A feeder table that a machine lifts off its trolley parks on this plate, which spans 618 mm between two uprights and holds the guide bushes. With the datum midway between the uprights, on the line of the two 25 mm guide shafts and level with the uprights' M8 holes, the shafts are 165 mm to either side; their ball bushes hang below from 62 mm flanges that seat 10 mm under the datum, with four M5 screws on a 51 mm circle, and find their position on the shafts at assembly; three M10 stop bolts stand at 165 mm either side, 135 mm back, and in the middle, 35 mm forward; and the M8 holes are 95 and 30 mm back and 35 mm forward. The parked load is 1,300 N, lift arms need the space from 13 mm above the datum, an electronics box begins 173 mm back, and 150 are needed a year.

Both bushes must hang from one flat face, so I use a single plate with its bush holes milled from below in one set-up. Aluminium 6061-T6 keeps it light.

The shaft holes are 30 mm for 25 mm shafts. They only let the shafts pass, because the bushes take their position from the shafts and are then screwed fast. A close bore here would fight that alignment.

The plate is 20 mm thick. Even with all 1,300 N at mid-span, 1,300 x 618 / 4 = 201 N m gives about 16 MPa beside the stop's hole. The thickness mainly serves the threads: M8 in the ends keeps 6 mm of metal above and below, the M10 stops get two diameters, and the M5 bush threads can be 12 mm deep and blind.

It is 200 mm from front to back, enough for the stops at both edges, and ends 23 mm before the electronics box. Its top stays 3 mm below the arms' space.

The part in CadQuery (millimetres):

```python
"""Head plate. The origin is on its top face, 10 above the datum and 195 behind the shafts' line; +y is forward."""

import cadquery as cq

SIDES = (-1, 1)
THREAD = {3: 0.5, 4: 0.7, 5: 0.8, 6: 1, 8: 1.25, 10: 1.5}
CORE = {3: 2.5, 4: 3.3, 5: 4.2, 6: 5, 8: 6.8, 10: 8.5}
BAY = 315  # half the width over the uprights' outer faces
UPRIGHT_T = 6
INNER = BAY - UPRIGHT_T
HEAD_T = 20
HEAD_Y = (45, 245)
HEAD_SCREW_Y = (100, 165, 230)
SHAFT_PASS = 30
SHAFTS = [(s * 165, 195) for s in SIDES]
STOPS = [*[(s * 165, 60) for s in SIDES], (0, 230)]  # the parked table stands on these three, not on its bushes
BUSH_HOLES = [(25.5, 0), (0, 25.5), (-25.5, 0), (0, -25.5)]


def tap(plane, points, m, depth):
    """Blind threads, drilled three pitches deeper."""
    thread = cq.Workplane(plane).pushPoints(points).circle(m / 2).extrude(depth)
    core = cq.Workplane(plane).pushPoints(points).circle(CORE[m] / 2).extrude(depth + 3 * THREAD[m])
    return thread.union(core)


SHAFT_BOLTS = [(x + a, y + b) for x, y in SHAFTS for a, b in BUSH_HOLES]

plate = (
    cq.Workplane("XY")
    .center(0, sum(HEAD_Y) / 2)
    .rect(2 * INNER, HEAD_Y[1] - HEAD_Y[0])
    .extrude(-HEAD_T)
)
plate = plate.cut(cq.Workplane("XY").pushPoints(SHAFTS).circle(SHAFT_PASS / 2).extrude(-HEAD_T))
plate = plate.cut(cq.Workplane("XY").pushPoints(STOPS).circle(10 / 2).extrude(-HEAD_T))  # M10

underside = cq.Plane(origin=(0, 0, -HEAD_T), xDir=(1, 0, 0), normal=(0, 0, 1))
plate = plate.cut(tap(underside, SHAFT_BOLTS, 5, 12))
for side in SIDES:
    end = cq.Plane(origin=(side * INNER, 0, -HEAD_T / 2), xDir=(0, 1, 0), normal=(-side, 0, 0))
    plate = plate.cut(tap(end, [(y, 0) for y in HEAD_SCREW_Y], 8, 22))

result = plate
```
